- Cylinder and frame of a valve actuator: two opposed pistons turn one pinion, on air at up to 8 bar.
- Datum: x is the cylinder's axis, z the pinion's, y points to the back.
- Pistons: for an 83 mm bore. Their skirts sweep x = ±31 to ±71. Air between them opens the valve, air at both ends shuts it.
- Pinion: 35 mm guide ring and a shaft seal below z = −36; 30 mm thrust washer under z = 42; 22 mm bush at z = 42 to 50, with a shaft seal above.
- Valve top at z = −54: four M6 on a 50 mm circle; a 35 mm spigot stands 2.5 mm into the pinion's lower bore.
- Position box at z = 54: four M5 on 80 × 30.
- Control valve at y = −64: G1/4 ports at x = ±12, z = −9; M5 on 24 × 32 round them.
- End caps: four M6 each, 5.6 kN thrust.
- Two M10 stop screws from the back at x = ±15, z = 28, 8.1 kN each.
- Hosed down; carried by hand. 3,000 a year.

Most of what this part needs runs straight from end to end: the cylinder, four cap-screw holes and an air passage. An extrusion supplies all of them in one section, and aluminium keeps the load on the fitter down. At 3,000 a year the die pays. The bore is honed and the whole part hard-anodised against seal wear.

- **Length:** 152 mm. The skirts reach x = 71 and stay inside the bore.
- **Air:** one port opens into the middle of the cylinder. The other meets the 4.5 mm passage, which would otherwise be a 152 mm deep drilling. Notches 4 mm deep join it to the bore at both ends. With their rounded edges they start at x = 71.5, beyond the skirts.
- **Walls:** 8.5 mm at the thinnest point of the back. Higher up, at z = 28, each stop screw finds about 14 mm of thread. Flat decks above and below give depth for the M5 and M6 threads without breaking into the cylinder.
- **Seals:** 30° lead-ins start the O-rings into their bores. At the cylinder's ends these are only 1.2 mm long, so the pistons' O-rings then cross the 4 mm notches, where sharp edges could cut them. The notches' edges at the bore are therefore rounded to 0.5 mm, after honing and ahead of the anodising. A ball-nosed cutter mills the notches, so that the rounding follows their floors without a corner.
- **Hands:** sawing leaves the ends sharp, and the end caps leave part of them bare below the air ports. The outer edges of both ends therefore have a 0.5 mm chamfer.

CAD program (build123d, mm):

```python
"""Housing."""

import math
from build123d import *

BACK = (0, 1, 0)
FRONT = (0, -1, 0)
UP = (0, 0, 1)
DOWN = (0, 0, -1)
ON_BASE = (Align.CENTER, Align.CENTER, Align.MIN)
SIDES = (1, -1)
M5 = (5, 0.8)
M6 = (6, 1)
M10 = (10, 1.5)
G1_4 = (13.16, 1.337)
LEAD_IN, LEAD_ANGLE = 0.4, 30  # on the edges that O-rings pass
EDGE_BREAK = 0.5  # on cut edges that a hand meets


class Holes:
    """Like holes: their mouths, the way in, their size, and any thread or countersink."""
    def __init__(self, at, along, d, depth, thread=(), thread_depth=0, sink=0):
        self.at, self.along, self.d, self.depth = at, along, d, depth
        self.thread, self.thread_depth, self.sink = thread, thread_depth, sink


def polar(r, angle):
    return r * math.cos(math.radians(angle)), r * math.sin(math.radians(angle))


def slope(angle):
    return math.tan(math.radians(angle))


def corners(x, y):
    return [(x, y), (-x, y), (-x, -y), (x, -y)]


def level(points, z):
    return [(x, y, z) for x, y in points]


def axial(d, z0, z1, *thread):
    return Holes([(0, 0, z0)], UP if z1 > z0 else DOWN, d, abs(z1 - z0), *thread)


F05 = corners(*polar(25, 45))
SPIGOT_D = 35
ACTUATOR_L, ACTUATOR_H, ACTUATOR_W, DECK_W, CYLINDER_D = 152, 108, 100, 66, 83
END_X, DECK_Z, REAR_Y = ACTUATOR_L / 2, ACTUATOR_H / 2, ACTUATOR_W / 2
NAMUR_Y, NAMUR_Z, NAMUR_X, NAMUR_RISE, NAMUR_HALF = -64, -9, 12, 16, 21  # NAMUR pad: ports 24 apart, M5 on 24 x 32
SHOULDER = [(DECK_W / 2, DECK_Z, 2), (DECK_W / 2, 48, 2), (39, 48, 3), (REAR_Y, 40, 3)]  # y, z, corner radius
UPPER_HALF = [*SHOULDER[::-1], *[(-y, z, r) for y, z, r in SHOULDER], (-REAR_Y, NAMUR_Z + NAMUR_HALF + 7, 2), (NAMUR_Y, NAMUR_Z + NAMUR_HALF, 1)]
OUTLINE = [*[(y, -z, r) for y, z, r in SHOULDER], *UPPER_HALF, (NAMUR_Y, NAMUR_Z - NAMUR_HALF, 1), *[(-y, -z, r) for y, z, r in SHOULDER[::-1]]]
PASSAGE, PASSAGE_D, NOTCH_L, NOTCH_W, NOTCH_DEPTH = (-44, -14), 4.5, 8, 4, 4  # feeds both ends of the cylinder
NOTCH_ROUND = 0.5  # on the notches' edges at the bore, which the pistons' O-rings cross
CYLINDER_ENDS, CYLINDER_LEAD = [Holes([(s * END_X, 0, 0)], (-s, 0, 0), CYLINDER_D, END_X) for s in SIDES], 0.7
CAP_SCREWS = corners(41, 38)
UPPER_BUSH = (20, 22, 8)
ROOF_Z = 42
STOP_CAM_Z = 23
STOP_CAM_T = 10
STOP_X = 15
STOPS = [(s * STOP_X, REAR_Y, STOP_CAM_Z + STOP_CAM_T / 2) for s in SIDES]  # travel stops at the rear
STOP_TAPS, STOP_SEATS = Holes(STOPS, FRONT, 8.5, 31, M10, 28), Holes(STOPS, FRONT, 13, 1.6)  # the washer packs the O-ring into the thread
DECK_HOLES = corners(40, 15)  # VDI/VDE 3845: M5 on 80 x 30
DECK_TAPS = Holes(level(DECK_HOLES, DECK_Z), DOWN, 4.2, 11.5, M5, 9.5)
STUD_TAPS = Holes(level(F05, -DECK_Z), UP, 5, 13, M6, 11)
CAP_TAPS = [Holes([(s * END_X, y, z) for y, z in CAP_SCREWS], (-s, 0, 0), 5, 16, M6, 14) for s in SIDES]
PINION_SEATS = [axial(SPIGOT_D, -DECK_Z, -36), axial(UPPER_BUSH[1], ROOF_Z, ROOF_Z + UPPER_BUSH[2]), axial(UPPER_BUSH[0] + 0.2, ROOF_Z, DECK_Z)]
ROOF_SPOT = axial(32, 36, ROOF_Z)
ROOF_LAND, ROOF_LEAD = axial(PINION_SEATS[2].d, ROOF_Z + UPPER_BUSH[2], DECK_Z), 0.5  # the upper O-ring enters it from the bush
NAMUR_TAPS = Holes([(x, NAMUR_Y, NAMUR_Z + z) for x, z in corners(NAMUR_X, NAMUR_RISE)], BACK, 4.2, 15.5, M5, 13.5)
AIR_PORTS = Holes([(s * NAMUR_X, NAMUR_Y, NAMUR_Z) for s in SIDES], BACK, 11.8, 14.7, G1_4, 12.5)
AIR_WAYS = [Holes([(x, y + AIR_PORTS.depth, z + rise)], BACK, 4, depth)  # to the passage; to the middle chamber
            for (x, y, z), rise, depth in zip(AIR_PORTS.at, (-3.5, 1.5), (5.3, 10))]


def outline(points):
    """A face through the points (u, v) or (u, v, corner radius)."""
    clockwise = sum(a[0] * b[1] - b[0] * a[1] for a, b in zip(points, points[1:] + points[:1])) < 0
    with BuildSketch() as sketch:
        with BuildLine():
            Polyline(*[p[:2] for p in (points[::-1] if clockwise else points)], close=True)
        make_face()
        for u, v, radius in (p for p in points if len(p) == 3):
            fillet(sketch.vertices().sort_by_distance((u, v, 0))[0], radius)
    return sketch.face()


def spun(profile, plane=Plane.XZ):
    """A profile (radius, height) revolved about the plane's second axis."""
    return Solid.revolve(plane * outline(profile), 360, Axis(plane.origin, plane.y_dir))


def post(d, z0, z1, draft=0):
    """A round boss or core of diameter d at z0, which widens by its draft toward z1."""
    return spun([(0, z0), (d / 2, z0), (d / 2 + abs(z1 - z0) * slope(draft), z1), (0, z1)])


def facing(at, way):
    return Plane(at, z_dir=way).location


def drill(*groups):
    for holes in groups:
        with Locations(*[facing(at, holes.along) for at in holes.at]):
            Cylinder(holes.d / 2, holes.depth, align=ON_BASE, mode=Mode.SUBTRACT)
            if holes.thread:
                Cylinder(holes.thread[0] / 2, holes.thread_depth, align=ON_BASE, mode=Mode.SUBTRACT)
            if holes.sink:
                Cone(holes.sink / 2, 0, holes.sink / 2, align=ON_BASE, mode=Mode.SUBTRACT)


def lead_in(*groups, size=LEAD_IN):
    for holes in groups:
        with Locations(*[facing(at, holes.along) for at in holes.at]):
            add(post(holes.d - 2 * size, 2 * size / slope(LEAD_ANGLE), 0, LEAD_ANGLE), mode=Mode.SUBTRACT)


def housing_section(bore):
    with BuildSketch() as section:
        add(outline(OUTLINE))
        for places, d in (([(0, 0)], bore), ([PASSAGE], PASSAGE_D), (CAP_SCREWS, CAP_TAPS[0].d)):
            with Locations(*places):
                Circle(d / 2, mode=Mode.SUBTRACT)
    return section.face()


with BuildPart() as housing:
    extrude(Plane.YZ * housing_section(CYLINDER_D), END_X, both=True)
    chamfer([edge for end in housing.faces().filter_by(Axis.X) for edge in end.outer_wire().edges()], EDGE_BREAK)
    with BuildSketch(Plane.XZ.offset(-PASSAGE[0])):  # notches from the passage to the cylinder, with round floors
        with Locations(*[(s * END_X, PASSAGE[1]) for s in SIDES]):
            SlotOverall(2 * NOTCH_DEPTH, NOTCH_W)
    extrude(amount=-NOTCH_L, mode=Mode.SUBTRACT)
    fillet([housing.edges().sort_by_distance((s * (END_X - NOTCH_DEPTH), PASSAGE[0] + NOTCH_L / 2, PASSAGE[1]))[0] for s in SIDES],
           NOTCH_ROUND)  # from the floor's edge it runs on along both sides
    drill(*PINION_SEATS, ROOF_SPOT, STUD_TAPS, DECK_TAPS, *CAP_TAPS, STOP_TAPS, STOP_SEATS, AIR_PORTS, *AIR_WAYS, NAMUR_TAPS)
    lead_in(*CYLINDER_ENDS, size=CYLINDER_LEAD)
    lead_in(PINION_SEATS[0])
    lead_in(ROOF_LAND, size=ROOF_LEAD)

result = housing.part
```
